On the front of a thermostat, a cover must hide the opening round a red three-digit display and let the digits shine through. It lies on the flat part of a black bezel, 98 mm wide and 35 mm high; from the middle of that face, the display's opening is 38.6 × 20 mm and centred 13 mm to the left, and four round keys of 9 mm diameter come through at 21.5 and 33.5 mm to the right, 7.5 mm above and below the middle. The keys must move freely, the face is wiped clean in a factory, and 2,000 are needed a year.

Nothing loads this piece, so a self-adhesive film does the work of a moulded window. Polycarbonate 0.5 mm thick takes wiping, and a dark red tint lets the lit digits through while the opening and the unlit segments disappear.

The film is 92 × 33 mm with 1 mm corners. That leaves 1 mm of flat bezel above and below and about 3 mm at each end, so a slightly crooked lens still lies flat. One piece covers display and keys together, with no joint between them to collect dirt.

The key holes are 9.8 mm, which gives each key 0.4 mm all round, so small errors in laying the film do not bind a key. Outline and holes are cut together on a steel-rule die.

CAD program (build123d, mm):

```python
"""Lens."""

from build123d import *

LENS_W, LENS_H, LENS_T = 92, 33, 0.5
KEY_D = 9
KEY_PLAY = 0.4
KEYS = [(x, y) for y in (7.5, -7.5) for x in (21.5, 33.5)]
CUT = Mode.SUBTRACT


def circles(plane, points, d):
    with BuildSketch(plane) as sketch:
        with Locations(*points):
            Circle(d / 2)
    return sketch.sketch


def oblongs(plane, points, w, h, r=0):
    with BuildSketch(plane) as sketch:
        with Locations(*points):
            RectangleRounded(w, h, r) if r else Rectangle(w, h)
    return sketch.sketch


with BuildPart() as lens:
    extrude(oblongs(Plane.XY, [(0, 0)], LENS_W, LENS_H, 1), LENS_T)
    extrude(circles(Plane.XY, KEYS, KEY_D + 2 * KEY_PLAY), LENS_T, mode=CUT)

result = lens.part
```
